When an SF6 breaker clears a fault, the blast shall reach the hollow contact rod only through the arc, not through the slits between the arcing fingers, so these need a cover that moves with them. Heights start at a 33 mm shoulder on the fingers' foot: above it come a 29 mm groove to 2 mm, a 30 mm neck to 11 mm with an M5 set screw at 5.5 mm that must be kept in, and a cone down to 29 mm diameter at 13 mm; the fingers, 27 mm across, end at 52 mm, and an 18 mm pin enters along the axis. Round all this lies a nozzle with a 42 mm chamber, a roof at 59 mm by its wall and 61 mm by its 19 mm throat; 900 covers are needed a year.

The cover sits right beside the arc and must insulate, so it is PTFE, turned from sintered rod.

It is a cap 56 mm long and 34 mm across, with a 29 mm bore that leaves the fingers 1 mm to spread. Its 3 mm thick end has a 19 mm throat, which passes the pin with 0.5 mm all round. Gas can therefore reach the fingers' inside only past the pin, or through the arc.

A 2 mm bead at the foot snaps into the groove. To pass the neck it stretches from 29 to 30 mm, or 3.4 %, which PTFE allows. The 30 mm recess above it closes over the neck and keeps the set screw in.

Outside, the blast has π/4 x (42² - 34²) = 478 mm² to rise through. Between cover and nozzle throat it finds π x 19 x 5 = 298 mm². This gap feeds both the nozzle's throat, with 284 mm², and the hollow rod, whose two 10 mm outlets have 157 mm². Together these have 441 mm², so once the pin has left both throats, the gap governs the flow.

CAD program (FreeCAD, mm):

```python
"""Arcing hood. The inner nozzle. It shuts the tulip's slits off from the blast, so that gas reaches the hollow rod only through the arc."""

import FreeCAD as App
import Part
from FreeCAD import Vector

EDGE = 0.5  # chamfer on machined edges
TULIP_NECK = (30, 29)
HOOD_Z, HOOD_H, HOOD_D, HOOD_BORE, HOOD_BEAD, HOOD_LIP = 18, 56, 34, 29, 2, 3
TULIP_FOOT_H = 31
ARC_PIN_D = 18
THROAT_D = ARC_PIN_D + 1


def outline(*points):
    """A closed, square-cornered outline in the XZ plane through (x, z) or (x, z, corner radius); a negative radius is a chamfer."""
    corners = [Vector(p[0], 0, p[1]) for p in points]
    radii = [p[2] if len(p) > 2 else 0 for p in points]
    starts, ends = [], []
    for i, corner in enumerate(corners):
        before, after = corners[i - 1], corners[(i + 1) % len(corners)]
        starts.append(corner + (before - corner).normalize() * abs(radii[i]))
        ends.append(corner + (after - corner).normalize() * abs(radii[i]))

    edges = []
    for i, radius in enumerate(radii):
        start, end = starts[i], ends[i]
        if radius > 0:
            center = start + end - corners[i]
            middle = center + (corners[i] - center).normalize() * radius
            edges.append(Part.Arc(start, middle, end).toShape())
        elif radius < 0:
            edges.append(Part.makeLine(start, end))
        edges.append(Part.makeLine(end, starts[(i + 1) % len(starts)]))
    return Part.Face(Part.Wire(edges))


def turn(*points):
    """Revolves a half section of (radius, z) or (radius, z, corner radius) about z."""
    return outline(*points).revolve(Vector(0, 0, 0), Vector(0, 0, 1), 360)


bore, seat, seat_top, roof = HOOD_BORE / 2, TULIP_NECK[0] / 2, TULIP_FOOT_H - HOOD_Z, HOOD_H - HOOD_LIP
hood = turn((bore, 0, -EDGE), (HOOD_D / 2, 0, -EDGE), (HOOD_D / 2, HOOD_H, 4), (THROAT_D / 2, HOOD_H, 1), (THROAT_D / 2, roof), (bore, roof, 1),
            (bore, seat_top), (seat, seat_top), (seat, HOOD_BEAD), (bore, HOOD_BEAD))

result = hood
Part.show(result)
```
